On top of a valve's stem sits the part that turns it and also tells the controller where it stands. Datum: stem axis, z 0 at the stem's shoulder.

At z 0 the stem is 12 mm across, with flats 4.2 and 4.8 mm from the axis; round and flats are drafted 0.6° a side upward. It continues past z 29.5, where a fixed plate begins. A pinion of 17 teeth, module 1.25, 20°, drives from 45.625 mm away, with teeth from z 10 to 27.5, full at the top and drafted 0.6° a side downward. Up to 12 N m reaches the stem; the ratio must be near 3.3.

A switch roller, 4.8 across and 3.2 wide, bears toward the axis at z 1.65; at 0° it is on the side of the 4.8 flat. It is free at radius 19.1 and pressed at 22. It must be free at 0, 90, 135, 225 and 270° of clockwise turn and pressed between, and 0° must be recognisable. Stops must be sharp. Damp air; 60,000 a year.

The ratio asks for 56 teeth, so the pitch diameter is 70 mm. At 12 N m the tooth force is 343 N. Over 17.5 mm of width and module 1.25, with a form factor of 0.41, that bends the tooth at 38 MPa, which glass-filled nylon carries. A moulding can join gear, cam and hub, so they can't slip against each other.

The cam is a ring of radius 22 below the gear, with notches 4.3 deep, so the free roller never touches their floor. Each notch has a sharp edge on one side, where the roller drops in, and a 30 degree ramp on the other, where it climbs out. The notch at 0° is 20 degrees longer, which marks it.

The hub is 18 across and 29 long, to spread the torque along the flats. Their unequal distances let the gear go on one way only. Gear and cam are hollowed to a 3 mm web and a 2.8 mm wall, so they cool evenly.

The part in FreeCAD (millimetres):

```python
"""Cam gear. Here z counts from 99 mm below the stem's shoulder."""

import math
import FreeCAD as App
import Part
from FreeCAD import Vector

WALL = 3
DRAFT = 0.6
POSITIONS = {"service": 0, "fill": 90, "brine": 135, "backwash": 225, "rinse": 270}  # the rotor turns clockwise
HOME_MARK = 10, 20  # these lengthen the notch of service, by which the controller finds its count again
STEM_D = 12
STEM_FLATS = (4.2, -4.8)
HUB_Z = 98
MODULE = 1.25
GEAR_TEETH = 56
GEAR_Z = 109
GEAR_TOP = 126.5
MOUNT_Z = 128.5
CAM_R = 22
NOTCH_DEEP = 4.3


def drawn_in(height):
    """How far a drafted wall leans in over a height."""
    return height * math.tan(math.radians(DRAFT))


def post(d, z0, z1, x=0, y=0):
    """A boss or core pin, d across at z0 and drafted toward z1."""
    height = abs(z1 - z0)
    return Part.makeCone(d / 2, d / 2 - drawn_in(height), height, Vector(x, y, z0), Vector(0, 0, z1 - z0))


def offset(points, distance):
    """A counterclockwise outline with its sides moved outward and its corners kept sharp."""
    moved = []
    for k, p in enumerate(points):
        a = (p - points[k - 1]).normalize()
        b = (points[(k + 1) % len(points)] - p).normalize()
        moved.append(p + (a - b) * (distance / a.cross(b).z))
    return moved


def prism(low, height):
    """A solid on a counterclockwise outline, drafted upward."""
    high = [p + Vector(0, 0, height) for p in offset(low, -drawn_in(height))]
    sides = [[low[k - 1], low[k], high[k], high[k - 1]] for k in range(len(low))]
    faces = [Part.Face(Part.makePolygon(points + points[:1])) for points in (low, high, *sides)]
    return Part.Solid(Part.Shell(faces))


def block(x0, x1, width, z0, height):
    """A rectangular block from x0 to x1, drafted upward from z0."""
    y = width / 2
    return prism([Vector(x0, -y, z0), Vector(x1, -y, z0), Vector(x1, y, z0), Vector(x0, y, z0)], height)


def stem_end(play):
    """The end of the stem, whose unequal flats take the cam gear one way only."""
    z0, z1 = HUB_Z + 1, MOUNT_Z + 2.5
    flats = block(STEM_FLATS[1] - play, STEM_FLATS[0] + play, 20, z0, z1 - z0 + 1)
    return post(STEM_D + 2 * play, z0, z1).common(flats)


def toothed_wheel(teeth):
    """Involute teeth of 20 degrees, each thinned 0.12 for backlash."""
    pitch = MODULE * teeth / 2
    base, root, tip = pitch * math.cos(math.radians(20)), pitch - 1.25 * MODULE, pitch + MODULE

    def involute(r):
        a = math.acos(min(base / r, 1))
        return math.tan(a) - a

    def half(r):
        return (math.pi * MODULE / 2 - 0.12) / (2 * pitch) + involute(pitch) - involute(r)

    # the core has a flat at the root of each gap, and its corners lie within the teeth
    height = GEAR_TOP - GEAR_Z
    flat = root * math.cos(math.pi / teeth - half(root))
    r = flat / math.cos(math.pi / teeth)
    angles = [2 * math.pi * k / teeth for k in range(teeth)]
    core = prism([Vector(r * math.cos(a), r * math.sin(a), GEAR_Z) for a in angles], height)

    # each flank is an arc, drafted to a cone
    flank = Part.Circle(
        *[
            Vector(r * math.cos(half(r)), r * math.sin(half(r)), GEAR_Z)
            for r in (root, (root + tip) / 2, tip)
        ]
    )
    center, d = flank.Center, 2 * flank.Radius
    tooth = (
        post(d, GEAR_Z, GEAR_TOP, center.x, center.y)
        .common(post(d, GEAR_Z, GEAR_TOP, center.x, -center.y))
        .common(block(pitch - 4, tip * math.cos(half(tip)), 6, GEAR_Z, height + 1))
    )
    around = [tooth.rotated(Vector(0, 0, 0), Vector(0, 0, 1), 360 * k / teeth) for k in range(teeth)]
    return core.multiFuse(around).removeSplitter()


def cam(height, inset=0):
    """A notch for each position: the roller drops over a sharp edge, which times the stop, and climbs out on a ramp.

    The full outline lies at z = 0, and the cam is drafted downward from it."""
    floor, edge = CAM_R - NOTCH_DEEP - inset, -2.6 - inset
    outline = [
        Vector(floor, edge, -height),
        Vector(floor + 5, edge, -height),
        Vector(floor + 5, 1 + 5 / math.tan(math.radians(30)), -height),
        Vector(floor, 1, -height),
    ]
    notch = prism(offset(outline, drawn_in(height)), height + 1)
    body = post(2 * (CAM_R - inset), 0, -height)
    for a in (*POSITIONS.values(), *HOME_MARK):
        body = body.cut(notch.rotated(Vector(0, 0, 0), Vector(0, 0, 1), 180 + a))
    return body.removeSplitter()


foot, web = HUB_Z + 1, GEAR_Z + WALL
gear = (
    toothed_wheel(GEAR_TEETH)
    .cut(post(60, GEAR_TOP, web))
    .fuse(cam(GEAR_Z - foot).translated(Vector(0, 0, GEAR_Z)))
    .removeSplitter()
    .cut(cam(GEAR_Z - foot, 2.8).mirror(Vector(0, 0, 0), Vector(0, 0, 1)).translated(Vector(0, 0, foot)))
    .fuse(post(18, GEAR_Z, foot))
    .fuse(post(18, web, MOUNT_Z - 0.5))
    .cut(stem_end(0.1))
    .removeSplitter()
)

result = gear
Part.show(result)
```
